- One of two upright side pieces of a rocking wheel carrier. Datum: the rocking pin's axis; x across the pin, y up.
- Pin: 60 mm, held in this piece by a keeper with two M8 screws at (±32, −38). A bush flange 90 mm across rubs on the inner face.
- Drive plates, 25 mm thick, stand against both ends with inner faces at x = ±180 and top edges at y = 5. They have M16 holes at y = −20 and −150.
- Each drive plate carries a wheel centred at x = ±300; this piece takes 17 kN from each at rest, and up to 23 kN when they pull at their peak. The wheels begin at x = ±210.
- A flat turntable lies 71 mm above the pin. The carrier may tilt 3 degrees and must then stop against it.
- The floor is at y = −225; keep 40 mm clear. 96 pieces a year.

Wheel loads push up at both ends while the pin holds the middle down, so the cheek is a short, deep beam. The moment is 23 × 0.3 = 6.9 kN m. A 30 mm S355 plate, 233 mm deep at the bore, sees about 41 MPa there.

Bolts should not carry the wheels in shear. Each end therefore has a shoulder that reaches over the drive plate's top edge and takes the upright load directly; the M16 bolts, in 30 mm deep threads, hold the plate against the end and take the tilting moment. A 20 mm relief hole in each inner corner lets the plate seat fully and removes a sharp notch.

Two pads on top are cut at 3 degrees, so they meet the turntable flat at the end of the tilt. Between them the top is lower, at 58 mm.

The blank is flame cut with stock on its ends. Ends, shoulders and bore are then milled in one holding, because together they set the wheels' alignment.

CAD program (build123d, mm):

```python
"""Cheek."""

from functools import cache
from math import cos, radians, sin, tan
from build123d import *

TAP_DRILL = {3: 2.5, 4: 3.3, 5: 4.2, 6: 5, 8: 6.8, 10: 8.5, 12: 10.2, 16: 14, 18: 17, 36: 32}
WHEEL_D = 280
AXLE_Z = WHEEL_D / 2
S_PLATE = 180
PLATE_T = 25
PLATE_H = 180
S_SPINDLE = S_PLATE + PLATE_T
LEAD_IN = 1
PIN_D = 60
PIN_Z = 225
FORK_T = 30
KEEPER_SCREWS = [(-32, -38), (32, -38)]
ROCK = 3
PAD_FROM = 110
PAD_TO = 150
CHEEK_TOP = 58
CHEEK_HOOK = 40
CHEEK_BOLT_Z = 65
TABLE_LOW = 296
HIGH = (Align.CENTER, Align.CENTER, Align.MAX)


def mirrored(half):
    """A closed outline from its half at +x."""
    return [*half, *[(-x, y) for x, y in reversed(half) if x]]


def outline(points, plane=Plane.XY, radius=0):
    with BuildSketch(plane) as sketch:
        with BuildLine():
            if radius:
                FilletPolyline(*points, radius=radius, close=True)
            else:
                Polyline(*points, close=True)
        make_face()
    return sketch.sketch


def holes(points, diameter, plane=Plane.XY, depth=None):
    """Through holes along the plane's normal, or as deep as given below the plane."""
    with Locations(plane), Locations(*points):
        if depth:
            Cylinder(diameter / 2, depth, align=HIGH, mode=Mode.SUBTRACT)
        else:
            Hole(diameter / 2)


def tapped(points, size, depth, plane):
    """Blind threads below the plane, with the deeper tap drill and its point."""
    drill = TAP_DRILL[size]
    drilled, tip = drilled_depth(size, depth), drill / 2 / tan(radians(70))
    holes(points, size, plane, depth)
    holes(points, drill, plane, drilled)
    with Locations(plane.offset(-drilled)), Locations(*points):
        Cone(0, drill / 2, tip, align=HIGH, mode=Mode.SUBTRACT)


def drilled_depth(size, depth):
    return depth + round(2.5 * (size - TAP_DRILL[size]))


def bore(diameter, half):
    """A seat through a plate of thickness 2 x half, with a lead-in at each mouth."""
    r, c = diameter / 2, LEAD_IN
    revolve(outline([(0, -half), (r + c, -half), (r, c - half), (r, half - c), (r + c, half), (0, half)], Plane.XZ), axis=Axis.Z, mode=Mode.SUBTRACT)


CHEEK_LOW, CHEEK_SHOULDER, CHEEK_THREAD = AXLE_Z - PLATE_H / 2 - PIN_Z, AXLE_Z + PLATE_H / 2 - PIN_Z, 30
CHEEK_BOLTS, RELIEF_D = [AXLE_Z + j * CHEEK_BOLT_Z - PIN_Z for j in (-1, 1)], 20
CHEEK_ENDS = [Plane((i * S_PLATE, 0, 0), x_dir=(0, 1, 0), z_dir=(i, 0, 0)) for i in (-1, 1)]


def cheek_half(stock=0):
    """About the rocker pin. The pads meet the turntable at the end of the rock; the shoulders rest on the drive plates."""
    pad = lambda x: (x, (TABLE_LOW - PIN_Z - x * sin(radians(ROCK))) / cos(radians(ROCK)))
    end, shoulder = S_PLATE + stock, CHEEK_SHOULDER - stock
    return [(end, CHEEK_LOW), (end, shoulder), (S_SPINDLE, shoulder), (S_SPINDLE, CHEEK_HOOK), pad(PAD_TO), pad(PAD_FROM), (PAD_FROM - 15, CHEEK_TOP)]


@cache
def make_cheek():
    with BuildPart() as part:
        extrude(outline(mirrored(cheek_half())), FORK_T / 2, both=True)
        bore(PIN_D, FORK_T / 2)
        holes([(i * S_PLATE, CHEEK_SHOULDER) for i in (-1, 1)], RELIEF_D)
        holes(KEEPER_SCREWS, 8)
        for end in CHEEK_ENDS:
            tapped([(y, 0) for y in CHEEK_BOLTS], 16, CHEEK_THREAD, end)
    return part.part


result = make_cheek()
```
